- Joins the outlets of four suction pumps into one waste hose inside a lab analyzer.
- Origin: middle of its footprint on the base plate; x to the right, y to the rear.
- The base has M4 threads at (-28, -6.5) and (28, -6.5).
- Four hoses arrive from above, and one leaves to the right. All use M5 barbs with a 4 mm thread, an 8 mm hexagon and a sealing ring under it.
- Two pumps deliver up to 300 ml/min of liquid each, two up to 5 l/min of air with some liquid.
- Contents: water, used reagent and detergent at room temperature, near atmospheric pressure.
- The rear plate is 23.5 mm behind the origin, and another block starts 60 mm to the right.
- Yearly need: 400.

A drilled block does this without a mould, which 400 a year would hardly repay. I saw it from acetal flat bar, 68 x 24 x 16 mm. Acetal takes threads well and stands up to water and detergent.

One 4.2 mm gallery runs the full length, so it is a single straight drilling. Both ends are tapped M5: the right one takes the outlet barb, the left one a plug, which also lets the gallery be rodded clean. At 10 l/min of air the gallery sees 12 m/s, so the outlet barb is the narrower place, not the block.

The four inlets drop in from the top at 12 mm pitch, which leaves nearly 3 mm between the hexagons' corners. Gallery and inlets sit 3 mm behind the middle, so that the two screw holes in front keep about 5 mm of wall to the gallery.

The model, in build123d:

```python
"""Drain collector."""

from functools import cache
from build123d import *

UP = (0, 0, 1)
DOWN = (0, 0, -1)
LEFT = (-1, 0, 0)
CUT = Mode.SUBTRACT
SIDES = (1, -1)  # right, left
CLEAR = {2: 2.4, 3: 3.4, 4: 4.5, 5: 5.5, 8: 9}  # clearance holes, ISO 273 medium


def on_z(points, z):
    return [(x, y, z) for x, y in points]


COLLECTOR_SIZE, COLLECTOR_INLETS, COLLECTOR_BOLTS = (68, 24, 16), (-18, -6, 6, 18), [(-28, -6.5), (28, -6.5)]


def aimed(point, way):
    return Location(Plane(point, z_dir=way))


def block(x0, x1, y0, y1, z0, z1, mode=Mode.ADD):
    with Locations(((x0 + x1) / 2, (y0 + y1) / 2, (z0 + z1) / 2)):
        Box(abs(x1 - x0), abs(y1 - y0), abs(z1 - z0), mode=mode)


def bosses(points, d, length, way=UP, mode=Mode.ADD):
    with Locations(*[aimed(p, way) for p in points]):
        Cylinder(d / 2, length, align=(Align.CENTER, Align.CENTER, Align.MIN), mode=mode)


def holes(points, d, depth, way=DOWN):
    bosses(points, d, depth, way, CUT)


@cache
def make_drain_collector():
    x, y, top = COLLECTOR_SIZE[0] / 2, COLLECTOR_SIZE[1] / 2, COLLECTOR_SIZE[2]
    with BuildPart() as part:
        block(-x, x, -y, y, 0, top)
        holes(on_z(COLLECTOR_BOLTS, top), CLEAR[4], top)
        holes([(x, 3, 6)], 4.2, 2 * x, LEFT)  # the gallery
        for s in SIDES:
            holes([(s * x, 3, 6)], 5, 7, (-s, 0, 0))
        holes([(v, 3, top) for v in COLLECTOR_INLETS], 3, 9.5)
        holes([(v, 3, top) for v in COLLECTOR_INLETS], 5, 6)
    return part.part


result = make_drain_collector()
```
